- The fixed core of a drone's outrunner motor: it joins stator, bearings and mount. Heights are from the mount's seat.
- Mount: 17.1 mm centre hole; four M3 screws from below on a 25 mm circle, 4 mm of thread reaching in. Three air and lead slots lie at 17.5 mm radius, midway between the screws.
- Stator: 17 mm bore, stack from 10 to 24 mm; its coils hang down to 7.5 mm.
- Bearings: two, 4 x 13 x 5 mm, at -1 to 4 mm and 20 to 25 mm.
- Turning can: 46 mm outside, lower edge at 6 mm.
- The shaft pulls up with 21 N through the lower bearing; the stator reacts 0.6 N m.
- Open to dry outdoor air. 720 needed a year.

Everything here shares one axis, so the base is turned from 6061-T6 in two chuckings and then vented and tapped.

A 44 mm flange, 5 mm thick, gives the screws their thread and stays 1 mm below the can. The central boss takes the stator on a bonded fit with 0.05 mm of play. At 0.6 N m the bond sees only about 0.1 MPa. A shoulder 20 mm across sets the stack's height.

The bearings press into 12.99 mm seats at the two ends, leaving a 2 mm wall in the boss. Between them the bore narrows to 11 mm. That web stands above the lower bearing, so the propeller's pull presses the bearing against metal and does not rely on the press fit.

The boss continues 1.5 mm below the flange as the spigot that centres the motor. Of the four curved vents, 5 mm wide, three line up with the mount's slots.

The model, in CadQuery:

```python
"""Motor base."""

import math
import cadquery as cq

M3 = 3
LEAD_IN = 0.5
GLUE_GAP = 0.05
SEAT_PRESS = 0.01
FLANGE_D, FLANGE_T, SPIGOT, MOTOR_PCD, VENT_R, VENT = 44, 5, 1.5, 25, 17.5, (5, 30)
BOSS_D = 17
BOSS_Z = 25
STACK_Z = 10
ROTOR_BEARING = (4, 6.9, 13, 5)
BEARING_Z = (-1, 20)


def turned(points):
    """A half section (radius, z), revolved about Z."""
    return cq.Workplane("XZ").polyline(points).close().revolve(360, (0, 0), (0, 1))


def vents(radius, width, arc, count, depth, start=0):
    def polar(r, angle):
        return r * math.cos(math.radians(angle)), r * math.sin(math.radians(angle))

    inner, outer = radius - width / 2, radius + width / 2
    slots = cq.Workplane("XY")
    for k in range(count):
        middle = start + 360 * k / count
        first, last = middle - arc / 2, middle + arc / 2
        slots = (
            slots.moveTo(*polar(outer, first))
            .threePointArc(polar(outer, middle), polar(outer, last))
            .tangentArcPoint(polar(inner, last), relative=False)
            .threePointArc(polar(inner, middle), polar(inner, first))
            .tangentArcPoint(polar(outer, first), relative=False)
            .close()
        )
    return slots.extrude(depth)


def base_body(flange_d, flange_t, boss_d, boss_z, stack_z, bearing, bearing_z):
    """A motor's base: spigot, flange, the stator's shoulder and boss, and a bearing seat at each end."""
    seat, boss, web, c = (bearing[2] - SEAT_PRESS) / 2, (boss_d - GLUE_GAP) / 2, bearing[2] / 2 - 1, 0.3
    return turned([
        (seat + c, -SPIGOT), (boss - c, -SPIGOT), (boss, c - SPIGOT), (boss, 0),
        (flange_d / 2 - c, 0), (flange_d / 2, c), (flange_d / 2, flange_t - c), (flange_d / 2 - c, flange_t),
        (boss + 1.5, flange_t), (boss + 1.5, stack_z), (boss, stack_z),
        (boss, boss_z - LEAD_IN), (boss - LEAD_IN, boss_z), (seat + c, boss_z), (seat, boss_z - c),
        (seat, bearing_z[1]), (web, bearing_z[1]),
        (web, bearing_z[0] + bearing[3]), (seat, bearing_z[0] + bearing[3]), (seat, c - SPIGOT),
    ])


screw_holes = (
    cq.Workplane("XY")
    .polarArray(MOTOR_PCD / 2, 45, 360, 4)
    .circle(M3 / 2)
    .extrude(FLANGE_T)
)

result = (
    base_body(FLANGE_D, FLANGE_T, BOSS_D, BOSS_Z, STACK_Z, ROTOR_BEARING, BEARING_Z)
    .cut(vents(VENT_R, *VENT, 4, FLANGE_T))
    .cut(screw_holes)
)
```
